This is the wearing face of a tilting thrust pad. Eight pads carry a generator's 250 kN on oil films, under a lapped steel disc that turns at 600 r/min, always the same way.

The pad's back is steel, with a flat, tinned upper face: a ring sector of 35° between radii 135 and 250 mm about the shaft's axis. Measured up from that face, the disc runs at 2.04 mm, and the mean oil film is to be 0.04.

At each start and stop the film is thin and the surfaces may touch. The disc must survive that unmarked, as it is far harder to replace than a pad. The face must not come loose from its back in 25 years.

Oil reaches the pad from the gaps beside it, at up to 55 °C. Plan for 400 pieces a year.

Disc and pad may touch at every start, so one of them has to give way, and it should be the pad. The face is therefore a tin white metal, softer than the steel disc. It melts far below steel and is cast straight on to the tinned back, which bonds it over the whole sector without screws.

It is cast thicker and machined to 2. The 0.04 above it is not a clearance to be machined: the rotor rides on the film, whose thickness is set by load, speed and oil. The eight pads are faced together to one height, because a small difference would matter beside such a film. The last cut is a fine one, and they are not lapped after it: the grit would lodge in the soft metal and score the disc.

All edges of the running face have a 1 mm chamfer. A sharp leading edge would scrape the oil off the disc, while the chamfer leads it in. Inside the chamfers 13,060 mm² remain, so the pressure is 250,000/(8·13,060) = 2.4 MPa.

The part in build123d (millimetres):

```python
"""Thrust lining. The origin is on the shaft's axis, level with the underside of the pad's steel back, 31.96 below the face on which the lining is cast; z points up."""

from build123d import *

EDGE = 1
JOURNAL_R = 250
FILM = 0.04  # mean oil film between pads and mirror disc; 0.02 at their trailing edges
MIRROR_Z = 172
PAD_BORE_R = 135
PAD_ARC = 35
PAD_Z = 138
WHITE_METAL = 2  # tin babbitt as finished; it is cast thicker on the tinned steel of each pad, and is then machined
PAD_H = MIRROR_Z - FILM - PAD_Z  # steel back and lining together; the pads bear 2.4 MPa inside their chamfers


def sector(outer, inner, arc, z=0):
    """Part of a ring, even about +x."""
    with BuildSketch(Plane.XY.offset(z)) as part:
        with BuildLine():
            rim = CenterArc((0, 0), outer, -arc / 2, arc)
            bore = CenterArc((0, 0), inner, -arc / 2, arc)
            Line(rim @ 0, bore @ 0)
            Line(rim @ 1, bore @ 1)
        make_face()
    return part.sketch


with BuildPart() as lining:
    extrude(sector(JOURNAL_R, PAD_BORE_R, PAD_ARC, PAD_H - WHITE_METAL), amount=WHITE_METAL, dir=(0, 0, 1))
    chamfer(lining.edges().group_by(Axis.Z)[-1], EDGE)  # leads the oil in

result = lining.part
```
